A depth camera that works with infrared light looks out of a serving robot's nose, and needs a pane that hides it from guests. The opening in the plastic cover is a trapezium with 7 mm corners, 138 mm wide below, 146 mm above and 30 mm high. Behind it is a flat, upright frame for the pane, 2.5 mm wide all round and reached from inside. Measured from the opening's middle on that frame, the camera's face begins 3.5 mm behind and 21 mm below, and it looks 4° to 60° upward and 43° to each side. A child may press with 30 N, and cleaners wipe the pane daily. The yearly number is 3,000.

Infrared has to pass while the eye sees only a dark band, so the pane is black acrylic of a grade that is clear to infrared. It is flat and has no holes, so it is laser cut from sheet, which also leaves a smooth edge.

The outline follows the opening and is 3.5 mm larger all round: 145 mm below, 153 mm above and 37 mm high. That covers the frame's 2.5 mm with 1 mm to spare. The pane is glued to the back of the frame. A push from outside loads this glue, so it runs all round, and no screws cross the view.

Room towards the camera is short, so the sheet is only 2 mm thick. A 30 N finger on a strip 30 mm long and 30 mm wide gives 225 N mm over 20 mm³, or 11 MPa. Acrylic stands several times that.

CAD program (build123d, mm):

```python
"""Centre window, drawn lying flat: y is up, and the face at z = 0 is glued to the frame, with the opening's middle at the origin."""

from build123d import *

WINDOW_T, WINDOW_LAP = 2, 2.5
NOSE = (138, 146, 30)


def window_outline(plane, size, grow=0):
    """A camera window: a trapezium with round corners."""
    below, above, high = size
    with BuildSketch(plane) as outline:
        Polygon((-below / 2 - grow, -high / 2 - grow), (below / 2 + grow, -high / 2 - grow), (above / 2 + grow, high / 2 + grow), (-above / 2 - grow, high / 2 + grow), align=None)
        fillet(outline.vertices(), 7 + grow)
    return outline.sketch.face()


size = NOSE

with BuildPart() as pane:
    extrude(window_outline(Plane.XY, size, WINDOW_LAP + 1), -WINDOW_T)

result = pane.part
```
